In a clip-setting station, a cylinder above drives a ram down through a nosepiece below. Design the body that joins the two and takes the thrust.

- Datum: the ram's axis, upright.
- The cylinder's mounting plate and the nosepiece's plate are both 12 mm steel. Their facing sides are 213 mm apart.
- A 12 mm steel support plate stands upright alongside, its face 45 mm from the axis. It carries the whole head.
- Ram and piston rod are 20 mm thick. They run through at up to 400 mm/s, and fingers must stay out.
- Thrust is 1,680 N at most, millions of times.

The ram is fitted from below, so no side opening is needed. Yearly need: 240.

A closed tube joins the two plates, guards the ram on all sides and needs no machining. It is square tube of 90 by 90 by 4 mm, sawn to 213 mm and welded to the three plates.

The 90 mm follows from the support plate, which stands 45 mm from the axis. One flat side of the tube lies against it over the full height. Inside, 82 mm leaves 31 mm round the ram.

Thrust is no problem: 1,680 N on 1,335 mm² is about 1.3 MPa. The offset to the support plate adds 1,680 × 45 = 76 N m. Two upright welds of 213 mm with a 3 mm throat take that at under 2 MPa, which suits a load that repeats for years. Mild steel welds readily to its neighbours, and all are powder-coated together.

The model, in CadQuery:

```python
"""Ram housing. The ram's axis is z, and heights count from the top of the station's table."""

import cadquery as cq

HOUSING = 90
HOUSING_WALL = 4
HOUSING_BOTTOM = 652
HOUSING_TOP = 865


def square_tube(side, wall, z0, z1):
    outside = (
        cq.Workplane("XY", origin=(0, 0, z0))
        .rect(side, side)
        .extrude(z1 - z0)
        .edges("|Z")
        .fillet(2 * wall)
    )
    inside = (
        cq.Workplane("XY", origin=(0, 0, z0))
        .rect(side - 2 * wall, side - 2 * wall)
        .extrude(z1 - z0)
        .edges("|Z")
        .fillet(wall)
    )
    return outside.cut(inside)


housing = square_tube(HOUSING, HOUSING_WALL, HOUSING_BOTTOM, HOUSING_TOP)

result = housing
```
